Two small servo motors in a robot's forearm each drive a toothed belt, and each needs a mount that lets it shift along the belt, by about 5 mm either way, to fit and tension it. From the shaft's axis, with x along the belt, the forearm offers a flat ledge with M4 threads at (-19, 41), (19, 41) and (0, 52) mm. The motor has a 60 mm square flange, a pilot 50 mm across and 3 mm high, and four M4 screws on a 70 mm circle at 45°. The belt pulls with about 65 N, plus its pretension, 21 mm or less above the ledge. The two motors stand 69 mm apart along the belts. With two in each robot, 1,200 a year are needed, in a closed dry space.

Sliding calls for slots, and the ledge's three threads set where they lie. Each slot is 4.5 mm wide with 10 mm between its end centres. An M4 screw then allows 5 mm each way, plus its own 0.25 mm of play.

The rest is a flat plate, laser-cut from S235 and tapped. It is 4 mm thick, which clears the motor's 3 mm pilot and gives the M4 motor screws nearly six turns. A 50.2 mm hole centres the motor.

Along the belt the plate is 62 mm wide. Two of them at 69 mm spacing leave 7 mm between, so one can move its full 5 mm while the other stays put. Across the belt it reaches 60 mm from the shaft, which leaves metal outside the farthest slot.

The model, in CadQuery:

```python
"""Motor plate."""

import cadquery as cq

CLEARANCE = {3: 3.4, 4: 4.5, 5: 5.5, 6: 6.6, 8: 9, 10: 11, 12: 13.5, 16: 18}

# AC servo motor 200 W, 60 flange
WRIST_MOTOR_PILOT = 50
WRIST_MOTOR_PCD = 70
WRIST_MOTOR_SCREW = 4

MOTOR_PLATE_T = 4
MOTOR_PLATE_X = (-31, 31)
MOTOR_PLATE_Y = (-31, 60)
MOTOR_PLATE_R = 6
MOTOR_PLATE_SLOTS, SLOT_TRAVEL = ((-19, 41), (19, 41), (0, 52)), 10
MOTOR_PLATE_BORE = WRIST_MOTOR_PILOT + 0.2


def make_motor_plate():
    width = MOTOR_PLATE_X[1] - MOTOR_PLATE_X[0]
    height = MOTOR_PLATE_Y[1] - MOTOR_PLATE_Y[0]
    return (
        cq.Workplane("XY")
        .center(sum(MOTOR_PLATE_X) / 2, sum(MOTOR_PLATE_Y) / 2)
        .rect(width, height)
        .extrude(MOTOR_PLATE_T)
        .edges("|Z")
        .fillet(MOTOR_PLATE_R)
        .faces(">Z")
        .workplane(origin=(0, 0, MOTOR_PLATE_T))
        .hole(MOTOR_PLATE_BORE)
        .faces(">Z")
        .workplane(origin=(0, 0, MOTOR_PLATE_T))
        .pushPoints(MOTOR_PLATE_SLOTS)
        .slot2D(SLOT_TRAVEL + CLEARANCE[4], CLEARANCE[4])
        .cutThruAll()
        .faces(">Z")
        .workplane(origin=(0, 0, MOTOR_PLATE_T))
        .polarArray(WRIST_MOTOR_PCD / 2, 45, 360, 4)
        .hole(WRIST_MOTOR_SCREW)
    )


result = make_motor_plate()
```
